In a two-arm clamp, rollers guide the sliding fork head in an aluminium housing. When only one arm grips, a roller presses sideways with 3.2 kN, which would dent the housing. This part gives the roller a surface to run on.

Datum: the clamp's centreline, its joint face, and x = 0 at the arm pivots.
- Roller: hardened, 21.92 mm diameter, 10 mm wide with 0.4 mm chamfers, axis 19 mm from the centreline, 8.9 to 18.9 mm from the joint. It arrives loaded from x = 5.6 and stops at x = 29.
- Running surface: 30 mm from the centreline. The groove wall that leads up to it stands at 30.1 mm.
- Housing pocket: x = 4 to 38, back wall 34 mm from the centreline, 19.1 mm deep. Its corners, and those of the room at the screw, have a 3 mm radius in plan.
- Fixing: an M3 x 6 button-head screw at x = 21, 38.5 mm from the centreline, into a ledge 13.1 mm deep. Room there is 10.2 mm wide and ends 43.3 mm from the centreline.
- Nothing may rise above 9 mm from the joint.

1,600 pieces a year.

The roller makes a line contact at 3.2 kN, so the surface must be hard: 16MnCr5, milled from flat bar, case hardened to 60 HRC, with the track ground. The running part is a bar 4 mm thick, 33.9 mm long and 9.9 mm high, which covers the roller's whole contact width. Its back lies flat on the pocket wall and spreads the load to about 15 MPa on average.

A foot 10 mm wide and 4 mm thick reaches out to the M3 screw. It only holds the plate in place. The screw head sinks into a 2 mm counterbore, below the linkage that passes over it. At both ends the track falls back by 0.3 mm over 1.5 mm, so the roller, which comes off the groove wall 0.1 mm farther out, meets a blunt corner of 11 degrees instead of a square edge.

The part in build123d (millimetres):

```python
"""Track plate. Bears a roller's side load when only one arm clamps: over the last 16 degrees of the arm's swing, where that load would dent the housing.

Here x runs outward from the running surface, y along the track from its middle (x = 21 in the brief),
and z toward the joint from the plate's top face, which lies 9.1 mm from the joint.
"""

from build123d import *

CLEAR = {3: 3.4, 6: 6.6, 8: 9, 10: 10.2}
FLOOR_Z = 9
GROOVE_Z = 19.1
TRACK_Z = FLOOR_Z + 0.1
TRACK_L = 34
TRACK_W = 13
TRACK_T, TRACK_FOOT, TRACK_R, TRACK_PLAY, TRACK_LEAD = 4, 10, 3, 0.1, (0.3, 1.5)
TRACK_SCREW_AT = 8.5
TRACK_BORE_D = 6.2
TRACK_BORE_DEPTH = 2
TRACK_H = GROOVE_Z - TRACK_Z - TRACK_PLAY


def outline(*corners, mode=Mode.ADD):
    """A polygon in the current sketch; a third number rounds that corner."""
    face = Face(Wire.make_polygon([c[:2] for c in corners]))
    for x, y, r in (c for c in corners if len(c) > 2):
        face = face.fillet_2d(r, [face.vertices().sort_by_distance((x, y, 0))[0]])
    add(face if face.normal_at().Z > 0 else -face, mode=mode)


def mirrored(corners):
    """The corners, and back along their image in the first axis."""
    return [*corners, *[(c[0], -c[1], *c[2:]) for c in reversed(corners)]]


def track_back(half, foot, relief=0):
    """Corners along the back of a track plate or its pocket; foot is the half width of the foot, if that is drawn."""
    return [(TRACK_T, half, TRACK_R), *[(depth, foot, TRACK_R) for depth in (TRACK_T, TRACK_W + relief) if foot]]


def track_outline(foot):
    """The track lies at x = 0, with a ramp at each end."""
    half = (TRACK_L - TRACK_PLAY) / 2
    with BuildSketch() as plan:
        outline(*mirrored([(0, half - TRACK_LEAD[1]), (TRACK_LEAD[0], half), *track_back(half, foot * TRACK_FOOT / 2)]))
    return plan.sketch


with BuildPart() as plate:
    extrude(track_outline(foot=True), -TRACK_T)
    extrude(track_outline(foot=False), -TRACK_H)
    with Locations((TRACK_SCREW_AT, 0, 0)):
        CounterBoreHole(CLEAR[3] / 2, TRACK_BORE_D / 2, TRACK_BORE_DEPTH)

result = plate.part
```
